Where a push rod leaves its actuator, something must keep it central without scoring it.

- Rod: 30 mm diameter, hard chromed, moving at up to 10 mm/s over 100 mm.
- Seat in the aluminium end cap: 33 mm diameter, 9 mm deep, open toward the inside of the actuator.
- Side load: about 100 N, from joint friction and the actuator's own weight. In normal travel no thrust passes through here.
- A wiper outside keeps dust away. The rod is greased at assembly and not again.
- It must stay put without a separate retainer.
- 900 a year.

With only 100 N sideways, the pressure is 100 / (30 x 9) = 0.4 MPa. Acetal carries that easily, slides well on chrome with little grease and can't score it. It is turned from bar.

The fit matters more than the strength. The outside is 33.08 mm, so it presses into the 33 mm seat with 0.08 mm of interference and needs no retainer. Pressing closes the bore by about the same amount. I therefore turn it to 30.16 mm, which leaves about 0.08 mm of running clearance on the rod.

The length fills the 9 mm seat. All edges are broken by 0.3 mm, which also starts the press.

The part in FreeCAD (millimetres):

```python
"""Guide bush. Its bore closes by the press fit when it goes in."""

import FreeCAD as App
import Part
from FreeCAD import Vector

EDGE_BREAK = 0.3
BUSH_D, BUSH_L, BUSH_PLAY, PRESS = 33, 9, 0.08, 0.08
ROD_D = 30

outside = BUSH_D + PRESS
bore = ROD_D + BUSH_PLAY + PRESS
length = BUSH_L
edge = EDGE_BREAK

part = Part.makeCylinder(outside / 2, length).cut(Part.makeCylinder(bore / 2, length))
rims = [e for e in part.Edges if isinstance(e.Curve, Part.Circle)]
part = part.makeChamfer(edge, rims)

result = part
Part.show(result)
```
